Inside a benchtop vacuum oven, an upright wall divides the insulated hot chamber from a column of controls on its left. Zero is the door's centre on the cabinet's front face; x right, y back, z up.

- Floor at z -256, roof at z 256.8. Their front flanges reach z ±222.
- Front panel: rear face at y 1.2.
- Insulation: a flat slab, bonded on at x -291.3.
- Pipes of up to 10 mm cross behind it, centred on y 405.
- Latch pin, 8 mm: x -269.5, z 45. It pulls forward with 145 N through a bracket with legs of 40 (along x) and 25 mm, 100 high.
- ST3.5 screws, column side: heat sink y 240, z 45/165; lamp supply y 90, z -184.5/-115.5; terminals y 290, z -119.25/-84.75.
- Grommets: 10 mm at y 25, z -238 and y 378, z 190; 14 mm at y 378, z -195.

1,500 a year.

This wall has to carry electrical parts on one side and insulation on the other, and take the pull of the latch. It is 1.2 mm steel DC01, laser cut, bent, spot welded into the cabinet and powder coated.

- **Top and bottom flanges, 18 mm.** They point into the control column, so the other face stays flat for the insulation.
- **Front flange, 40 mm.** It turns the other way and lies on the back of the front panel. The latch pulls 22 mm from the wall: 145 N x 22 mm = 3.2 N·m. The bracket sits in the corner between flange and wall and leads this into both, and the front panel backs the flange.
- **Flange height.** It ends at z ±218, 4 mm clear of the flanges on floor and roof.
- **Rear edge at y 395.** This leaves 5 mm to the largest pipe, so the pipes need no holes and the chamber can slide in with them attached.

The part in build123d (millimetres):

```python
"""Partition."""

from build123d import *

HEIGHT = 516
DOOR_W = 585
TOP, RIGHT = HEIGHT / 2, DOOR_W / 2
SHEET, BASE_T, FLANGE, FRONT_FLANGE = 1.2, 2, 18, 36
FLOOR = BASE_T - TOP
PILOT = 2.7
PARTITION_END = 395  # the lines pass behind it
GROMMET_HOLE = 10
LARGE_HOLE = 14
LATCH_X, LATCH_Z = -269.5, 21
HOOK_R = 24
SINK, DRIVER, STRIP = (240, 105), (90, -150), (290, -102)
SINK_HOLES = 120
DRIVER_HOLES = 69
POLE = 11.5
SINK_SCREWS = [(SINK[0], SINK[1] + u * SINK_HOLES / 2) for u in (-1, 1)]
DRIVER_SCREWS = [(DRIVER[0], DRIVER[1] + u * DRIVER_HOLES / 2) for u in (-1, 1)]
STRIP_SCREWS = [(STRIP[0], STRIP[1] + u * 1.5 * POLE) for u in (-1, 1)]
LIGHT_HOLE, PROBE_HOLE, HEATER_HOLE = (25, -238), (378, 190), (378, -195)


def front(y):
    """The plane at y, seen from the front."""
    return Plane.XZ.offset(-y)


def folded(plane, outside, t, start, end, bend=None):
    """Sheet bent square, lying to the left of a line of corners, from start to end off the plane."""
    outside = [Vector(corner) for corner in outside]
    inward = [Vector(0, 0, t).cross((b - a).normalized()) for a, b in zip(outside, outside[1:])]
    inside = [corner + a + b for corner, a, b in zip(outside, [Vector(), *inward], [*inward, Vector()])]
    with BuildPart() as sheet:
        with BuildSketch(plane.offset(start)) as section:
            Polygon(*outside, *inside[::-1], align=None)
            for a, b, *corners in zip(inward, inward[1:], inside[1:], outside[1:]):
                for corner, radius in zip(corners if a.cross(b).Z > 0 else corners[::-1], (bend or t, (bend or t) + t)):
                    fillet(section.vertices().filter_by(lambda v: Vector(v) == corner), radius)
        extrude(amount=end - start, dir=plane.z_dir)
    return sheet.part


def block(x, y, z):
    with BuildPart() as box:
        with Locations((x[0], y[0], z[0])):
            Box(x[1] - x[0], y[1] - y[0], z[1] - z[0], align=Align.MIN)
    return box.part


def holes(plane, points, d, reach=5):
    with BuildPart() as pins:
        with BuildSketch(plane), Locations(*points):
            Circle(d / 2)
        extrude(amount=reach, both=True)
    return pins.part


x, ceiling, e = SHEET - RIGHT, TOP - SHEET, 2 * SHEET
with BuildPart() as wall:
    add(folded(Plane.XZ, [(x - FLANGE, FLOOR), (x, FLOOR), (x, ceiling), (x - FLANGE, ceiling)], SHEET, -PARTITION_END, -7))
    add(block((-RIGHT, x), (SHEET + e, FLANGE), (FLOOR + e, ceiling - e)))
    add(folded(Plane.XY, [(-RIGHT, FLANGE), (-RIGHT, SHEET), (40 - RIGHT, SHEET)], SHEET, FRONT_FLANGE + 4 - TOP, TOP - FRONT_FLANGE - 4))  # carries the latch pin's bracket
    add(holes(front(0), [(LATCH_X, LATCH_Z + HOOK_R)], 9), mode=Mode.SUBTRACT)
    for points, d in ((SINK_SCREWS + DRIVER_SCREWS + STRIP_SCREWS, PILOT), ([LIGHT_HOLE, PROBE_HOLE], GROMMET_HOLE), ([HEATER_HOLE], LARGE_HOLE)):
        add(holes(Plane.YZ.offset(x), points, d), mode=Mode.SUBTRACT)

result = wall.part
```
